A box on a robot's lift carries the load's weight from a top panel down to a floor panel. Needed: its two side walls, twenty a year.

- The panels are 70 mm apart, and the wall runs the box's full 350 mm length.
- Both panels have countersunk holes for 4 × 35 mm wood screws, 125 mm either side of the middle and 7.5 mm in from the box's outer face. The floor is 12 mm thick, the top 15 mm.
- End walls butt against its inner face.
- The floor panel is held up only near its corners. Under the worst load its outermost supports are stops 163 mm either side of the middle.
- Worst load: 1,500 kg at rest, all of it on the two side walls.
- Dry indoor use, with some knocks.

At worst this wall takes 7.4 kN. A plywood strip 15 mm thick and 350 mm long spreads that to 1.4 MPa of compression, and at 70 mm high it is too stocky to buckle. But nothing holds the floor panel up under the wall's middle, so the wall is also a beam between the stops. With the load even along it, each half carries 3.7 kN, and the moment in the middle is 3.7 kN × (163 − 87.5) mm = 280 N m. On a section modulus of 15 × 70² / 6 = 12,250 mm³ that makes 23 MPa. Birch plywood with its face grain along the strip breaks at about 40 MPa, so the strip must be sawn from that; softwood plywood can break near 23 MPa. Sawing strips to one height also keeps the top panel level.

The beam needs its thickness, and so do the screws. They enter the strip's edge, where plywood splits easily; 15 mm leaves 5.5 mm of wood on each side of a 4 mm screw. Pilot holes of Ø2.8, 26 mm deep, are drilled 125 mm either side of the middle, in both the upper and the lower edge. The longest reach is 23 mm, through the floor panel, so no screw bottoms. The piece is symmetrical, so it can't be fitted the wrong way round. It is painted.

The part in CadQuery (millimetres):

```python
"""Riser side."""

import cadquery as cq

WOOD_PILOT = 2.8
WOOD_DEPTH = 26
RISER = (350, 380, 82)
RISER_FLOOR = 12
RISER_WALL = 15
RISER_SCREW = 125

WALL_H = RISER[2] - RISER_FLOOR
SIDE_WALL_L = RISER[0]
length = SIDE_WALL_L

board = (
    cq.Workplane("XY")
    .box(length, RISER_WALL, WALL_H, centered=(True, True, False))
    .faces("<Z")
    .workplane()
    .rarray(2 * RISER_SCREW, 1, 2, 1)
    .hole(WOOD_PILOT, WOOD_DEPTH)
    .faces(">Z")
    .workplane()
    .rarray(2 * RISER_SCREW, 1, 2, 1)
    .hole(WOOD_PILOT, WOOD_DEPTH)
)

result = board
```
